A collector roller, 80 mm in diameter and turning at up to 3,800 rpm, is built and lined up on this part at the bench, then lowered into a machine as a 5 kg unit. With x measured from the roller's axis and y along it, three uprights stand on the part, at y -151, 106 and 158 mm, each with M5 screws (at x ±35, ±56 and ±40 in that order) and two 4 x 12 mm dowels at x ±14; the widest foot is 128 mm. The roller's underside runs 39 mm above the part from y -120 to 80, the deck below offers M5 threads at x ±56, y -125 and 70, and the part must earth the metal upright and take an M5 earth screw at (57, 150); 50 a year.

The three uprights have to keep their line when the unit is lifted, so they share one plate of 10 mm aluminium 6061. It stays bare, because anodising would insulate the upright and the earth screw.

The plate is cut by laser to 132 x 354 mm, 2 mm wider than the widest foot on each side. Screw and dowel holes then follow on the mill from one zero, since the laser's edge isn't true enough to set a shaft line. The M5 threads run through the full 10 mm.

Dowel holes are reamed 0.02 mm under size and go right through. The end upright's pair can therefore be reamed from below, together with its foot, once the motor is lined up. The deck screws at x ±56 lie outside the roller's 40 mm radius, so a key reaches them from above.

The model, in FreeCAD:

```python
"""Roller base."""

import FreeCAD as App
import Part
from FreeCAD import Vector

CLEAR = {3: 3.4, 4: 4.5, 5: 5.5, 6: 6.6, 8: 9}


def hole(kind, start, d, depth, **more):
    """A hole of kind drill, tap or ream, straight down from start. more: sink."""
    if kind == "ream":
        more["sink"] = d + 0.6  # lead-in
    return dict(kind=kind, at=Vector(*start), d=d, depth=depth, **more)


def grid(xs, ys):
    return [(x, y) for x in xs for y in ys]


def both(size):
    return (-size, size)


ROLLER_BOND = (57, 150)
ROLLER_BASE_W, ROLLER_BASE_T, ROLLER_BASE_Y = 132, 10, (-176, 178)
EAR_SCREW = 10
DOWEL_X = 14
DOWEL_D = 4
SUPPORTS = {"front": (-162, 22, 25, 25, 25), "rear": (96, 20, 46, 40, 12), "motor": (152, 12, 30, 30, 30)}  # front face, thickness, half width, top, corner
ROLLER_DECK_SCREWS = grid(both(ROLLER_BASE_W / 2 - 10), (-125, 70))
EAR_SCREWS = [(x, y + thick / 2) for y, thick, half, _, _ in SUPPORTS.values() for x in both(half + EAR_SCREW)]
DOWELS = [(x, y + thick / 2) for y, thick, *_ in SUPPORTS.values() for x in both(DOWEL_X)]
ROLLER_BASE_HOLES = [hole("tap", (x, y, ROLLER_BASE_T), 5, ROLLER_BASE_T) for x, y in EAR_SCREWS + [ROLLER_BOND]]
ROLLER_BASE_HOLES += [hole("ream", (x, y, ROLLER_BASE_T), DOWEL_D - 0.02, ROLLER_BASE_T) for x, y in DOWELS]
ROLLER_BASE_HOLES += [hole("drill", (x, y, ROLLER_BASE_T), CLEAR[5], ROLLER_BASE_T) for x, y in ROLLER_DECK_SCREWS]


def cut_holes(shape, holes):
    for h in holes:
        shape = shape.cut(Part.makeCylinder(h["d"] / 2, h["depth"], h["at"] - Vector(0, 0, h["depth"])))
        if "sink" in h:
            deep = (h["sink"] - h["d"]) / 2
            shape = shape.cut(Part.makeCone(h["d"] / 2, h["sink"] / 2, deep, h["at"] - Vector(0, 0, deep)))
    return shape


base = Part.makeBox(
    ROLLER_BASE_W,
    ROLLER_BASE_Y[1] - ROLLER_BASE_Y[0],
    ROLLER_BASE_T,
    Vector(-ROLLER_BASE_W / 2, ROLLER_BASE_Y[0], 0),
)
base = base.makeFillet(6, [e for e in base.Edges if e.BoundBox.ZLength > ROLLER_BASE_T / 2])
base = cut_holes(base, ROLLER_BASE_HOLES)

result = base
Part.show(result)
```
